Upper half of a sealed battery case for a small drone. Datum: the tray's rim (z 0), x forward from its tail end.

The tray is 76 x 24 mm with 0.9 mm walls, and 26.8 mm wide over its first 1 mm. A 0.3 mm ridge on its rim is for ultrasonic welding. Its nose wall is notched for two sockets: 8 wide at y 5, top at z −2.1, and 7.5 wide at y −5, top at z −4.5. Their board, top at z −7.1, must be kept down; its charging light at (67.9, 0.6) must show. The cell's top is at z −0.9 and carries a 1.3 mm foam pad. A latch tongue, top at z −8.6, may rise about 1 mm at x 6, no more.

The case slides under two rails, undersides at z 1.05, inner faces 20.6 mm apart. The mouth is 1.95 mm high above the rim; the case's wide tail end stays outside and covers it. 300,000 a year.

ABS welds to an ABS tray, so the lid is an ABS moulding: a plate 0.9 mm thick, which leaves 0.15 mm under the rails.

Sideways the pack needs steering before its socket meets the plug. Two ridges on top, 0.9 mm high, run between the rails with 0.1 mm at each side. Their front ends bend inward by 1 mm to find the way in. At the tail the lid thickens to 1.95 mm and covers the mouth.

Everything else hangs below. Seven short lips locate the lid inside the tray's walls while it is welded. Two tabs close the notches to within 0.05 mm of the sockets. Two posts hold the charge board down, and a cross wall stops the latch after 0.9 mm. The plate squeezes the foam pad by 0.4 mm, which keeps the cell from rattling. A 1.6 mm hole shows the charging light.

The part in CadQuery (millimetres):

```python
"""Battery lid, drawn in the drone's frame: the tray's rim lies at z 28.3 and its tail end at x -62.5."""

from math import radians, tan
import cadquery as cq

WALL = 0.9
DRAFT = 0.6
PLAY = 0.15
SLIP = 0.1
REST = 0.05
REAR_Z = 21.0
ROOT_TOP = -3.0
LOW_SEAM = REAR_Z + ROOT_TOP + REST
NOSE_X = 62.5
HIP = [(-29.7, 18.8), (-38.0, 28.3), (-52.3, 26.8), (-61.4, 16.4)]  # outline of the drone's rear end; the case's wide tail end stops at the last x
BOARD_THICK = 0.8
PACK_X, PACK_Y, PACK_LOW, PACK_HIGH, PACK_FLANGE_Y = (-NOSE_X, 13.5), 12.0, LOW_SEAM + PLAY, 11.0, 13.4
PACK_RIM, PACK_TOP = PACK_LOW + PACK_HIGH - WALL, PACK_LOW + PACK_HIGH
GUIDE_Y, RIDGE_HIGH = (10.3, 11.4), 0.9  # inner and outer faces of the two rails above the case; the lid's two ridges run between them
MOUTH_TOP = PACK_TOP + RIDGE_HIGH + PLAY
CELL_LIFT = 1.3
CELL_Z = PACK_LOW + WALL + CELL_LIFT
LATCH_ROOT = -45.0
LATCH_THICK = 1.5
LATCH_LIFT = 4.2
THUMB_X = (-60.5, -55.7)
CHARGER_X = 5.95
CHARGER_SIZE = (12.9, 21.6)
CHARGER_TOP = CELL_Z + BOARD_THICK
CHARGE_LED_AT = (5.4, 0.6)
USB_Y = -5.0
USB_SIZE = (5.0, 7.5, 2.6)
POLE_Y = 5.0
SOCKET_SIZE = (6.0, 8.0, 5.0)


def box(x0, x1, y0, y1):
    return [(x0, y0), (x1, y0), (x1, y1), (x0, y1)]


def prism(points, z0, z1, draft=None):
    """Extrudes an outline from z0 to z1. It narrows toward z1: by the usual draft if it is over 3 high."""
    draft = (DRAFT if abs(z1 - z0) > 3 else 0) if draft is None else draft
    return cq.Workplane("XY", origin=(0, 0, z0)).polyline(points).close().extrude(z1 - z0, taper=draft)


def pack_ports():
    """The two windows in the pack's nose: y from, y to, and the top of the socket in each."""
    return [(y - size[1] / 2 - SLIP, y + size[1] / 2 + SLIP, CHARGER_TOP + size[2]) for y, size in ((POLE_Y, SOCKET_SIZE), (USB_Y, USB_SIZE))]


def make_battery_lid():
    lid = (
        cq.Workplane("XY", origin=(sum(PACK_X) / 2, 0, PACK_RIM))
        .rect(PACK_X[1] - PACK_X[0], 2 * PACK_Y)
        .extrude(PACK_TOP - PACK_RIM)
        .edges("|Z")
        .fillet(1.6)
    )
    lid = lid.union(prism(box(PACK_X[0], HIP[-1][0] - REST, -PACK_FLANGE_Y, PACK_FLANGE_Y), PACK_RIM, MOUTH_TOP))

    y, nose = GUIDE_Y[0] - SLIP, PACK_X[1] - 1  # a ridge with its nose bent inward steers the pack between the upper rails
    ridge = [(nose - 30, y - WALL), (nose - 30, y), (nose - 4, y), (nose, y - 1), (nose, y - 1 - WALL), (nose - 4, y - WALL)]
    pairs = [prism(ridge, PACK_TOP, PACK_TOP + RIDGE_HIGH)]
    for x in (PACK_X[0] + 6, sum(PACK_X) / 2, PACK_X[1] - 6):  # lips that locate it for the ultrasonic weld
        pairs.append(prism(box(x - 4, x + 4, PACK_Y - 1.95, PACK_Y - WALL - REST), PACK_RIM, PACK_RIM - WALL, draft=3))
    x = CHARGER_X - CHARGER_SIZE[0] / 2 + 0.5
    pairs.append(prism(box(x, x + 1.1, 8.6, 10.4), PACK_RIM, CHARGER_TOP + REST))  # holds the charge board down
    for part in pairs:
        lid = lid.union(part).union(part.mirror("XZ"))

    lid = lid.union(prism(box(PACK_X[0] + WALL + REST, PACK_X[0] + 1.95, -7, 7), PACK_RIM, PACK_RIM - WALL, draft=3))
    for y0, y1, top in pack_ports():  # these close the windows above the sockets
        lid = lid.union(prism(box(PACK_X[1] - 1.05, PACK_X[1], y0, y1), PACK_RIM, top + REST))

    # the charging light shows here
    lid = lid.cut(
        cq.Workplane("XY", origin=(*CHARGE_LED_AT, PACK_RIM)).circle(1.6 / 2).extrude(PACK_TOP + RIDGE_HIGH - PACK_RIM)
    )

    x = THUMB_X[1] - WALL / 2  # the cross wall that stops the latch tongue
    stop = PACK_LOW + LATCH_THICK + (LATCH_ROOT - x + 1.5) * tan(radians(LATCH_LIFT))
    return lid.union(prism(box(x - 0.55, x + 0.55, -3, 3), PACK_RIM, stop))


result = make_battery_lid()
```
